Our treadmill carries a heavy column outside its right beam, on two outriggers. Please design the member that runs under each outrigger and on under the frame, so that the column's moment reaches both beams. Measure from the frame's centreline, positive to the right. The beams lie at -400 to -340 and 340 to 400, the outrigger from 400 to 800, all with undersides 50 mm above the floor. A foot pad takes up 730 to 790 under the outrigger. At one of the two places another foot pad starts 57 mm to the side of your part's middle.

Each carries up to 1,550 N m in the vertical plane, greatest at the right beam's inner face. Keep about 10 mm off the floor. The neighbours are steel, in a dry room. 120 a year.

Only 50 mm lies under the frame and 10 of it must stay free, so the height is 40 mm and strength has to come from width. An 80 × 40 × 5 box tube laid flat has a section modulus of 12,300 mm³, with its rounded corners counted. The 1,550 N m then gives 126 MPa, a little over half of what S235 yields at. The tube bears this alone, as the outrigger only starts at the beam's outer face. Its edge stays 17 mm from the neighbouring foot pad.

The tube is 1,095 mm long. It starts at -375, under the left beam, so it bears on 35 mm of that beam's width and can be welded there. It ends at 720, 10 mm short of the outrigger's foot pad. One straight length ties both beams and the outrigger together. It is sawn square, with no holes.

The part in build123d (millimetres):

```python
"""Sill. Its length runs along z, from 0 at the left end, which lies at -375 from the frame's centreline; x is its width, y its height."""

import math
from build123d import *

def corners(length, width):
    return [(sx * length / 2, sy * width / 2) for sx, sy in ((-1, -1), (1, -1), (1, 1), (-1, 1))]


UP = (0, 0, 1)
SILL = (80, 40, 5)
SILL_Y = (-375, 720)


def outline(points):
    """A face through corners (x, y) or (x, y, radius)."""
    ends = []
    for before, here, after in zip([points[-1], *points[:-1]], points, [*points[1:], points[0]]):
        at = Vector(*here[:2])
        if len(here) == 2:
            ends.append([at])
            continue
        back, on = (Vector(*before[:2]) - at).normalized(), (Vector(*after[:2]) - at).normalized()
        half, radius = math.acos(back.dot(on)) / 2, here[2]
        reach = radius / math.tan(half)
        ends.append([at + back * reach, at + (back + on).normalized() * (radius / math.sin(half) - radius), at + on * reach])
    with BuildSketch() as sketch:
        with BuildLine():
            for here, after in zip(ends, ends[1:] + ends[:1]):
                if len(here) == 3:
                    ThreePointArc(*here)
                if (after[0] - here[-1]).length > 1e-6:
                    Line(here[-1], after[0])
        make_face()
    return sketch.face()


def panel(length, width, radius=3):
    return outline([(x, y, radius) for x, y in corners(length, width)])


def box_tube(width, height, wall):
    return panel(width, height, 2 * wall) - panel(width - 2 * wall, height - 2 * wall, wall)


section = box_tube(*SILL)
length = SILL_Y[1] - SILL_Y[0]

with BuildPart() as piece:
    extrude(section, length, dir=UP)

result = piece.part
```
